Twenty millilitres of reagent, serum or oil must go into a bottle through its 12 mm mouth in about 3 s, and this is the last piece that the liquid passes. It hangs upright in a slit clamping arm, 12 mm thick with a 6.03 mm bore, whose underside is 67 mm above the bottle's mouth. The piece's lower end should stay 16 mm above the mouth, so that bottles pass beneath. For taller bottles it is slid up in the arm by as much as 25 mm. The arm's bore is widened to 11 mm over its top 3 mm, as room for the joint with the nipple. On top of the arm sits a hose nipple with a 3 mm passage and a socket 5.54 mm across and 5 mm deep, to be joined for good and without a crevice. It is washed daily; 60 a year.

The arm's underside is 67 mm over the mouth and the end must stay 16 mm over it, so 51 mm hang below the arm. With 12 mm in the arm and 5 mm in the nipple's socket, the length is 68 mm.

Drawn 316 tube of 6 x 3 mm fits the arm's bore and continues the nipple's passage without a step. Twenty millilitres in 3 s through 7.1 mm² run at 0.9 m/s on average.

The lowest 24 mm are turned down to 4.5 mm, which leaves a smaller face for a drop to hang on. The full 6 mm begins at 25 mm, so the arm still grips it when the piece is slid up by 25 mm. The tip is turned in two short lengths, since a thin tube bends away from the tool.

The top is turned to 5.5 mm for the socket and brazed in with nickel in a vacuum furnace, so there is no thread to hold product. Inside, the end butts on the socket's floor. A weld round the outside would leave that fine seam open, and behind it a gap 0.02 mm wide and 5 mm deep, shut at its far end, which no rinsing cleans. The brazing filler, laid round the outside, is drawn through the gap to the bore; an unbroken line of it round the seam inside shows that the gap is full. The furnace softens the drawn tube, but the arm's bore is only 0.03 mm wider and supports it nearly all round.

CAD program (build123d, mm):

```python
"""Needle. Its origin is the middle of its lower end, and z points up; ARM_Z and NEEDLE_Z are the heights of the arm's underside and of that end above the bench."""

from build123d import *

ARM_Z = 350
ARM_T = 12
NEEDLE_D, NEEDLE_BORE, NEEDLE_TIP, NEEDLE_Z, NEEDLE_L, NEEDLE_SPIGOT = 6, 3, (4.5, 24), 299, 68, 5.5


def half_section(*points):
    """Half the section of a turned piece, from corners (diameter, z) or (diameter, z, chamfer)."""
    spots = [Vector(p[0] / 2, 0, p[1]) for p in points]
    path = []
    for k, (spot, point) in enumerate(zip(spots, points)):
        path += [spot + (other - spot).normalized() * point[2] for other in (spots[k - 1], spots[(k + 1) % len(spots)])] if point[2:] else [spot]
    return Face(Wire.make_polygon(path))


NEEDLE_SOCKET = NEEDLE_Z + NEEDLE_L - ARM_Z - ARM_T  # depth of the nipple's socket, in which the top is brazed

tip, tip_l = NEEDLE_TIP
with BuildPart() as needle:
    revolve(half_section((NEEDLE_BORE, 0), (tip, 0, 0.3), (tip, tip_l), (NEEDLE_D, tip_l + 1), (NEEDLE_D, NEEDLE_L - NEEDLE_SOCKET - 1),
                         (NEEDLE_SPIGOT, NEEDLE_L - NEEDLE_SOCKET - 0.3), (NEEDLE_SPIGOT, NEEDLE_L, 0.3), (NEEDLE_BORE, NEEDLE_L)), Axis.Z)

result = needle.part
```
